A pallet shuttle has 24 places where something small must sit square to a frame wall, and I want one bracket for all of them: 7,200 a year.

The wall always offers two M4 threads, 20 mm apart, on a line 14 mm below the carried face. Some places carry a sensor, 31 wide, 20 deep and 11 high, with its middle 29 mm from the wall and two 3.2 mm holes 25.4 mm apart. It looks straight away from the wall, and nothing may stand in front of it. Others hold down a cover by one M4 screw at the same middle point, with up to 80 N on it. There is no room for a spanner under the carried face. Indoor use, dry and dusty.

At this number one laser-cut blank with one bend is the cheap answer, and sharing it keeps the stores simple. It is 2 mm DC01, 36 wide, zinc plated. One leg goes 22 mm down the wall, with two 4.5 mm holes for its screws. The other reaches out 39 mm, which is just where the sensor's front ends, so the view stays free.

The shelf has three holes for clinch nuts: M3 at ±12.7 mm for the sensor and M4 in the middle for a cover. Each place gets only the nuts it needs, and every screw is then driven from one side. The worst stress is at the bend: 80 N × 27 mm / (36 × 2²/6) = 90 MPa, which DC01 stands without taking a set.

The model, in CadQuery:

```python
"""Angle bracket. Its back lies on z = 0, and what it carries on y = 0."""

import cadquery as cq

THIN_T = 2
EYE_SCREWS = 25.4
BRACKET_W, BRACKET_REACH, BRACKET_DROP, BRACKET_SCREWS, BRACKET_SCREW_DROP, BRACKET_SEAT = 36, 39, 22, 20, 14, 29
CLEAR = {3: 3.4, 4: 4.5, 5: 5.5, 6: 6.6, 8: 9, 10: 11}
CLINCH = {3: (4.2, 6.3, 1.5), 4: (5.4, 7.9, 2)}  # self-clinching nuts: hole, body, height

BEND = 2 * THIN_T  # outside radius; the inside radius is THIN_T

bracket = (
    cq.Workplane("YZ")
    .moveTo(-BRACKET_DROP, 0)
    .lineTo(-BEND, 0)
    .tangentArcPoint((0, BEND), relative=False)
    .lineTo(0, BRACKET_REACH)
    .lineTo(-THIN_T, BRACKET_REACH)
    .lineTo(-THIN_T, BEND)
    .tangentArcPoint((-BEND, THIN_T), relative=False)
    .lineTo(-BRACKET_DROP, THIN_T)
    .close()
    .extrude(BRACKET_W / 2, both=True)
)

bracket = (
    bracket.copyWorkplane(cq.Workplane("XY", origin=(0, -BRACKET_SCREW_DROP, THIN_T)))
    .rarray(BRACKET_SCREWS, 1, 2, 1)
    .hole(CLEAR[4])
)

seat = cq.Workplane("XZ", origin=(0, -THIN_T, BRACKET_SEAT))
bracket = bracket.copyWorkplane(seat).hole(CLINCH[4][0])
bracket = bracket.copyWorkplane(seat).rarray(EYE_SCREWS, 1, 2, 1).hole(CLINCH[3][0])

result = bracket
```
